- Job: the surface that the wearer's shoe stands on, on top of the rigid sole of a powered ankle brace.
- Datum: the middle of the foot, under the ankle axis.
- Deck below: flat. Its heel is a half circle of 41 mm radius, centred 33 mm behind the datum. It widens to 104 mm at 20 mm ahead, runs straight to 160 mm, and closes in a half ellipse at 228 mm.
- A heel wall of 41 mm inside radius rises round the back. Its lining, 1.5 mm thick, starts 1.5 mm above the deck.
- Two film force sensors lie on the deck, 18.3 mm across and 0.4 mm thick, 50 mm behind and 165 mm ahead. They must feel the shoe through this part.
- Screw heads in the deck are flush.
- Load: 1,000 N at every step, with dust and damp.
- Thickness: 3 mm at most, since it raises the foot.
- 30 a year.

The shoe must grip, and the two sensors must still feel it. A soft sheet does both: rubber, 1.5 mm thick, passes the pressure on and beds over sensors 0.4 mm thick. It uses half the height allowed, but all of the gap under the heel wall's lining, so a thicker sheet would foul that.

The part is flat, so it is cut from sheet with no tool to pay for, and bonded down. The outline follows the deck 0.5 mm inside its edge. That clears the heel wall and leaves no lip to catch and peel.

At the front it ends in a straight edge 208 mm ahead of the datum, with 5 mm corners. The toe sensor ends at about 174 mm, so it is well covered. No holes are needed, because the screw heads below are flush.

The part in OpenSCAD (millimetres):

```openscad
/* Insole. */

$fn = 360;

HEEL_X = -33;
HEEL_R = 41;
WAIST_X = 20;
BALL_X = 160;
TOE_X = 228;
SOLE_HALF = 52;
INSOLE_T = 1.5;
INSOLE_END = 208;
PLATE_R = 5;

WAIST_STEPS = 64;

function bezier(a, b, c, d, t) =
    pow(1 - t, 3) * a + 3 * t * pow(1 - t, 2) * b
    + 3 * t * t * (1 - t) * c + pow(t, 3) * d;

module sole_outline(inset = 0) {
    heel = HEEL_R - inset;
    half = SOLE_HALF - inset;

    // Length of the level handles at both ends of the waist curve
    handle = (WAIST_X - HEEL_X + half - heel) / 3;
    waist = [for (i = [0:WAIST_STEPS])
        bezier([HEEL_X, heel], [HEEL_X + handle, heel],
               [WAIST_X - handle, half], [WAIST_X, half], i / WAIST_STEPS)];
    side = concat(waist, [[BALL_X, half]]);

    translate([HEEL_X, 0])
        circle(r = heel);
    polygon(concat(
        side,
        [for (i = [len(side) - 1:-1:0]) [side[i].x, -side[i].y]]
    ));
    translate([BALL_X, 0])
        scale([(TOE_X - BALL_X - inset) / half, 1])
            circle(r = half);
}

module insole_outline() {
    offset(r = PLATE_R)
        offset(delta = -PLATE_R)
            difference() {
                sole_outline(0.5);
                translate([INSOLE_END, -TOE_X / 2])
                    square(TOE_X);
            }
}

linear_extrude(height = INSOLE_T)
    insole_outline();
```
